Cover the robot's pelvis, front and rear, against falls and fingers. Each robot needs one piece at the front and one at the rear, so 8,000 a year.

The datum is the vertical waist axis, 103 mm above the hip axis; x is forward, y sideways, z up. The frame underneath is a T. A drum 95 mm across lies along the hip axis out to y = 69 on both sides, and another, 91 across, stands on the waist axis up to z = 8.5. Clamp lugs within 8 mm of x = 0 reach y = 56.5 between z = -64 and -28. Another lug reaches down to z = -156.5, 23.5 to each side.

Front and rear, M3 bosses end 41.8 mm from x = 0, at y = 36 on both sides and z = -39. At the rear a circuit board and its wires stand out to 59 mm around z = -77. The hip joints turn beyond y = 70, but they also roll up to 30 degrees inward, and a thigh then swings in under the cover or, when raised, in front of it. Indoor use, painted silver.

Only the rear needs depth for the board, but a shape that suits both places saves a mould. So one moulding, mirror-symmetrical from side to side, serves front and back, and two of them meet at x = 0.

It is PC-ABS, which takes knocks and paint, with a 2.2 mm wall. The shell is 64 mm deep, which leaves about 3 mm over the wires. It is 120 mm wide beside the upper lugs and narrows to 54 at the bottom, following the frame. The upper and lower edges have a 4.5 mm radius. At the front the depth can meet a leg: with the hip pitched 110 degrees forward and rolled fully inward, the upper thigh would run about 12 mm into the cover. The controller must bar such poses.

Half-round openings pass the two drums, with 1 mm of air round the hip drum and 0.75 round the waist. Two M3 screws go in from the face. Their heads lie in pockets, whose walls reach back to the frame's bosses. The screws' holes are moulded too, so nothing is drilled. The sides have no opening but the hip drum's: nothing is fixed there and nothing else passes through, and a 4 mm hole near each upper corner would only add 16,000 drilled holes a year. All walls lean for a straight draw.

The part in CadQuery (millimetres):

```python
"""Pelvis cover."""

import math
import cadquery as cq

HIP = cq.Vector(0, 64.5, -103)  # the left hip joint, from the datum
COVER_WALL = 2.2
CAP_HEAD = 5.5  # ISO 4762, M3
PELVIS_RING, WAIST_RING = 95, 91
# rows: z, half width, front, fullness of the outline
PELVIS_ROWS = [(-160, 27, 44, 3), (-140, 35, 56, 3.2), (-103, 49, 64, 3.4), (-62, 60, 64, 4.2), (-25, 55, 58, 5)]
PELVIS_EDGE = 4.5  # radius of the cover's upper and lower edge


def section(z, half, front, n, back, slope):
    """The outline across Z at z: half wide to each side at x = back, and reaching to front. n: 2 an ellipse, 3 full, 6 nearly square. The sides lean in from back by slope, the draft."""
    high = front - back
    lean = min(slope * high, 0.6 * half)
    turns = [k * math.pi / 400 for k in range(401)]
    rise = [abs(math.sin(t)) ** (2 / n) if 0 < k < 400 else 0 for k, t in enumerate(turns)]
    fine = [
        (back + high * r, -(half - lean * r) * math.copysign(abs(math.cos(t)) ** (2 / n), math.cos(t)), z)
        for t, r in zip(turns, rise)
    ]
    run = [0]
    for a, b in zip(fine, fine[1:]):
        run.append(run[-1] + math.dist(a, b))
    points = [cq.Vector(*fine[0])]
    for k in range(1, 12):
        s = run[-1] * k / 12
        i = sum(r <= s for r in run) - 1
        a, b = cq.Vector(*fine[i]), cq.Vector(*fine[i + 1])
        points.append(a + (b - a) * ((s - run[i]) / (run[i + 1] - run[i])))
    points.append(cq.Vector(*fine[-1]))
    ways = [cq.Vector(way * high, lean, 0).normalized() * (run[-1] / 12) for way in (1, -1)]
    curve = cq.Edge.makeSpline(points, tangents=ways, parameters=list(range(13)), scale=False)
    line = cq.Edge.makeLine(cq.Vector(back, half, z), cq.Vector(back, -half, z))
    return cq.Wire.assembleEdges([curve, line])


def even(rows, count=16):
    """Rows at even steps, on curves that pass through the given ones and never overshoot them: a loft through uneven sections bulges."""
    steps = [math.hypot(b[0] - a[0], max(abs(b[1] - a[1]), abs(b[2] - a[2]))) for a, b in zip(rows, rows[1:])]
    rates = [[(v - u) / h for u, v in zip(a, b)] for a, b, h in zip(rows, rows[1:], steps)]
    slopes = [
        rates[0],
        *([2 * p * q / (p + q) if p * q > 0 else 0 for p, q in zip(a, b)] for a, b in zip(rates, rates[1:])),
        rates[-1],
    ]
    out = []
    for i in range(count):
        s, k = i * sum(steps) / (count - 1), 0
        while k < len(steps) - 1 and s > steps[k]:
            s, k = s - steps[k], k + 1
        t, h = s / steps[k], steps[k]
        out.append([
            (1 + 2 * t) * (1 - t) ** 2 * a + t * (1 - t) ** 2 * h * p + t * t * (3 - 2 * t) * b + t * t * (t - 1) * h * q
            for a, b, p, q in zip(rows[k], rows[k + 1], slopes[k], slopes[k + 1])
        ])
    return out


def body(rows, wall=0.0, past=1.0, draft=1.5):
    """A smooth half shell along Z through rows, in front of x = 0.
    With wall: the room inside, which runs past the open ends and reaches 1 past x = 0."""
    if wall:
        near = [(rows[max(k - 1, 0)], rows[min(k + 1, len(rows) - 1)]) for k in range(len(rows))]
        rows = [
            (r[0], *(r[i] - wall * math.hypot(1, (b[i] - a[i]) / (b[0] - a[0])) for i in (1, 2)), r[3])
            for r, (a, b) in zip(rows, near)
        ]
        rows[0] = (rows[0][0] - past, *rows[0][1:])
        rows[-1] = (rows[-1][0] + past, *rows[-1][1:])
    rows = even(rows)
    near = [(rows[max(k - 1, 0)], rows[min(k + 1, len(rows) - 1)]) for k in range(len(rows))]
    steep = [min(math.hypot(1, abs(b[1] - a[1]) / (b[0] - a[0])), 4) for a, b in near]
    back = -1 if wall else 0
    wires = [section(*r, back, math.tan(math.radians(draft)) * s) for r, s in zip(rows, steep)]
    return cq.Workplane(obj=cq.Solid.makeLoft(wires))


def slab(low, high, start, end, draft=1):
    """A block from low to high, carried along X from start to end and narrowing by draft."""
    shrink = 2 * (end - start) * math.tan(math.radians(draft))
    return (
        cq.Workplane("YZ", origin=(start, 0, (low + high) / 2))
        .rect(160, high - low)
        .workplane(offset=end - start)
        .rect(160 - shrink, high - low - shrink)
        .loft(ruled=True, clean=False)
    )


def screw_cones(x, d, length, draft):
    """Round bars of diameter d on both screws' axes, from x forward, that widen by draft."""
    tip = d / 2 + length * math.tan(math.radians(draft))
    return cq.Workplane().newObject([
        cq.Solid.makeCone(d / 2, tip, length, cq.Vector(x, side * 36, -39), cq.Vector(1, 0, 0))
        for side in (1, -1)
    ])


HEAD = 44  # the screws' heads bear here
JOINT = HEAD - 2.2
bottom, top = PELVIS_ROWS[0][0], PELVIS_ROWS[-1][0]

# Front and back are the same moulding.
skin = (
    body(PELVIS_ROWS)
    .intersect(slab(bottom + 0.1, top - 0.1, -1, 80), clean=False)
    .faces(">Z").edges(">X").fillet(PELVIS_EDGE)
    .faces("<Z").edges(">X").fillet(PELVIS_EDGE)
    .cut(screw_cones(HEAD, CAP_HEAD + 0.7, 60, 1), clean=False)
)

ring = cq.Workplane(obj=cq.Solid.makeCylinder(
    (PELVIS_RING + 2) / 2, 160, cq.Vector(0, -80, HIP.z), cq.Vector(0, 1, 0)))
waist = cq.Workplane(obj=cq.Solid.makeCylinder(
    (WAIST_RING + 1.5) / 2, 10, cq.Vector(0, 0, top - 6), cq.Vector(0, 0, 1)))

room = (
    body(PELVIS_ROWS, COVER_WALL)
    .intersect(slab(bottom + COVER_WALL, top - COVER_WALL, -2, 80), clean=False)
    .faces(">Z").edges(">X").fillet(PELVIS_EDGE - COVER_WALL)
    .faces("<Z").edges(">X").fillet(PELVIS_EDGE - COVER_WALL)
    .cut(screw_cones(JOINT, CAP_HEAD + 0.4 + 2 * 1.4, 70, 1), clean=False)
    .union(ring, clean=False)
    .union(waist, clean=False)
    .union(screw_cones(JOINT - 1, 3.6, 4, -1), clean=False)  # the screws' holes are moulded
)

result = skin.cut(room, clean=False)
```
